Under a fence stop, this piece runs in the track's T-slot and is pulled up by a clamp lever to lock the stop.

The slot, from the track's top: 19.05 mm wide between the lips, 23.5 mm wide below them, 9.5 mm deep in all. Lips vary from 5 to 6.3 mm thick, and all must be gripped.

Requirements:
- an M6 stud comes down in the middle and pulls with 1.3 kN; its tip ends 8.4 mm below the track's top;
- the piece must not turn with the stud, and must guide it sideways to about 0.1 mm either way;
- nothing of it may rise above the track's top when tight, since the stop's body has to land there;
- slackened, it drops and slides freely, with dust in the slot.

1,500 a year.

One T-section does every job here, so I take it as an extrusion in 6063-T6: milled on the neck's sides, sawn to length, drilled, tapped and clear anodised. A year needs only some 50 m, and one press run can be stored for years.

The neck is 18.85 mm wide, 0.1 mm clear on each side, and stops the piece from turning. A press holds such a width only to about ±0.25 mm, which could jam it in the slot, so the neck is extruded 0.4 mm wider and milled to 18.85 ±0.05 mm. It is 4.5 mm high, so even between 5 mm lips it stays 0.5 mm below the track's top. The flange is 23 mm wide, to reach under both lips, and 3 mm thick; below 6.3 mm lips there is 3.2 mm of room, so it just fits.

The whole height of 7.5 mm is tapped for the stud. A length of 32 mm spreads the 1.3 kN over the lips at under 20 MPa, if their lower edges are broken to clear the 0.4 mm fillets at the neck's root.

The part in CadQuery (millimetres):

```python
"""Slider. z = 0 is the flange's upper face, which bears under the lips; the track's top is 5 to 6.3 mm above it."""

import cadquery as cq

THREAD = 6
MOUTH_D = 7
NECK_W, NECK_H = 18.85, 4.5
FLANGE_W, FLANGE_H = 23, 3
SLIDER_L = 32
SLIDER_R = 0.4  # an extrusion has round corners

tee = [
    (-FLANGE_W / 2, -FLANGE_H),
    (FLANGE_W / 2, -FLANGE_H),
    (FLANGE_W / 2, 0),
    (NECK_W / 2, 0),
    (NECK_W / 2, NECK_H),
    (-NECK_W / 2, NECK_H),
    (-NECK_W / 2, 0),
    (-FLANGE_W / 2, 0),
]

slider = (
    cq.Workplane("YZ")
    .polyline(tee)
    .close()
    .extrude(SLIDER_L / 2, both=True)
    .edges("|X")
    .fillet(SLIDER_R)
)

# threaded hole with a 90 degree mouth at both ends
slider = (
    slider.faces(">Z")
    .workplane(origin=(0, 0, 0))
    .hole(THREAD)
    .faces("<Z or >Z")
    .edges("%CIRCLE")
    .chamfer((MOUTH_D - THREAD) / 2)
)

result = slider
```
